Needed: the lower lid of a small gearbox that turns a floor robot's side brush at 150 rpm. The gearbox hangs with its shaft down, and the same lid must fit on both sides of the robot.

Distances run from the motor's axis along the line of shafts, depths from the motor's face, in mm.
- Case rim at depth 9.9, 1.7 wide, round rooms of radius 11.4 at 0, and 15.05 at 16.5 and 33. Two case screws of 2.2 at 4.8, 13.4 to each side.
- Idler pin at 16.5: diameter 2, ends at depth 12.8, must be supported and kept in.
- Output shaft at 33: acetal, 7.18 tapering to 7.0 between depths 9.9 and 18.2, with a shoulder of 9 at 9.75.
- Robot's floor: a 10.9 hole round the shaft, its outer face at depth 18.3. Two mounting screws of 2.2 at 25, 19.8 to each side.
- Peak brush torque 0.12 N m at 88 radius; hair and dust outside.
- 300,000 a year.

At peak the bristles push with 0.12 / 0.088 = 1.4 N, so alignment and hair matter more here than strength. I mould the lid in glass-filled nylon, which keeps the shafts at their distance, as a flat 1.8 mm plate that follows the case's rim.

The output bearing is a boss that runs on down to depth 18.2. This gives about 8 mm of bearing length, and the boss fills the hole in the robot's floor, so hair finds only a narrow ring. The bore narrows from 7.32 to 7.15, the same taper as the shaft's, so the play stays at 0.14 mm all along and the mould still releases. The plate round the bore carries the shaft's shoulder.

A blind cap takes the idler pin, with a 2.12 bore and 0.3 mm of end room, so the pin can't walk out. The mounting lugs lie evenly on both sides of the shaft line, which lets one mould serve left and right.

CAD program (CadQuery, mm):

```python
"""Side cover, about the motor's axis and face. It is drawn upside down: depths count along +z, and distances along the line of shafts along -x."""

import math
import cadquery as cq

SIDES = (1, -1)  # left, right
DRAFT = 0.6
SIDE_STAGE = (10, 56, 0.5)
SHIFT = 0.3
PIN_D = 2
CASE_WALL = 1.7
LID_T = 1.8
TIP_ROOM = 0.7
SIDE_FACE = 34
SIDE_DEPTH = 9.9
SIDE_SHAFT = 7
SIDE_FEET = ((8, 19.8), (8, -19.8))
DISH_TOP = 15.7
SMALL_CLEAR = 2.5
LEAD_IN = 0.4


def polar(r, degrees, x=0, y=0):
    return x + r * math.cos(math.radians(degrees)), y + r * math.sin(math.radians(degrees))


def heading(a, b):
    return math.degrees(math.atan2(b[1] - a[1], b[0] - a[0]))


def peg(d, place, z0, z1, draft=DRAFT):
    """A round peg, true at z0, drawn to z1 and narrowing by the draft."""
    return cq.Workplane("XY", origin=(*place, z0)).circle(d / 2).extrude(z1 - z0, taper=draft)


def lead_in(d, place, mouth, size=LEAD_IN):
    """Chamfer at the mouth of a bore that runs from there along z."""
    return peg(d + 2 * size, place, mouth, mouth + size + 0.1, 45)


def centres(stage):
    return (stage[0] + stage[1]) * stage[2] / 2


def room_for(count, module, shift=-SHIFT):
    return (count / 2 + 1 + shift) * module + TIP_ROOM


def between(a, ra, b, rb, side):
    """The point at ra from a and rb from b, on the left (1) or right (-1) of their line."""
    d = math.dist(a, b)
    return polar(ra, heading(a, b) + side * math.degrees(math.acos((ra * ra + d * d - rb * rb) / (2 * ra * d))), *a)


MOTOR = (0, 0)
EAR_D = 5.2
SIDE_FIRST, SIDE_OUT = (-centres(SIDE_STAGE), 0), (-2 * centres(SIDE_STAGE), 0)
SIDE_ROOMS = ((*MOTOR, 11.4), (*SIDE_FIRST, room_for(*SIDE_STAGE[1:])), (*SIDE_OUT, room_for(*SIDE_STAGE[1:])))
SIDE_LUGS = [(SIDE_OUT[0] + u, v) for u, v in SIDE_FEET]
SIDE_EARS = [between(MOTOR, 14.2, SIDE_FIRST, 17.8, s) for s in SIDES]
PIN_BORE = PIN_D + 0.12
PIN_FOOT = 1
PIN_ROOM = 0.3
SHORT_PIN = 11.8

# Plate: the rooms' outline with ears
cover = cq.Workplane("XY", origin=(0, 0, SIDE_DEPTH))
for x, y, r in SIDE_ROOMS:
    cover = cover.moveTo(x, y).circle(r + CASE_WALL).extrude(LID_T)
ear_r = (EAR_D + 0.8) / 2
cover = cover.pushPoints(SIDE_EARS).circle(ear_r).extrude(LID_T)

# Radii where the ears meet the walls of the first two rooms
for s, ear in zip(SIDES, SIDE_EARS):
    for (x, y, r), side in ((SIDE_ROOMS[0], s), (SIDE_ROOMS[1], -s)):
        corner = between((x, y), r + CASE_WALL, ear, ear_r, side)
        cover = (
            cover.edges("|Z")
            .edges(cq.selectors.NearestToPointSelector((*corner, SIDE_DEPTH + LID_T / 2)))
            .fillet(CASE_WALL / 2)
        )

# Lugs and screw holes
cover = (
    cover.pushPoints([(x, y - math.copysign(3.8, y)) for x, y in SIDE_LUGS])
    .slot2D(14, 6.4, 90)
    .extrude(LID_T)
    .pushPoints(SIDE_LUGS + SIDE_EARS)
    .circle(SMALL_CLEAR / 2)
    .cutBlind(LID_T)
)

# Bearing of the output shaft
end = SIDE_FACE - DISH_TOP - 0.1
cover = (
    cover.union(peg(SIDE_SHAFT + 3.8, SIDE_OUT, SIDE_DEPTH + LID_T, end))
    .cut(peg(SIDE_SHAFT + 0.32, SIDE_OUT, SIDE_DEPTH, end))
    .cut(lead_in(SIDE_SHAFT + 0.32, SIDE_OUT, SIDE_DEPTH))
)

# Blind bearing, which keeps the pin in
pin_end = PIN_FOOT + SHORT_PIN + PIN_ROOM
cover = (
    cover.union(peg(PIN_D + 3, SIDE_FIRST, SIDE_DEPTH + LID_T, pin_end + 1, 2))
    .cut(peg(PIN_BORE, SIDE_FIRST, 0, pin_end, 0))
    .cut(lead_in(PIN_BORE, SIDE_FIRST, SIDE_DEPTH))
)

result = cover
```
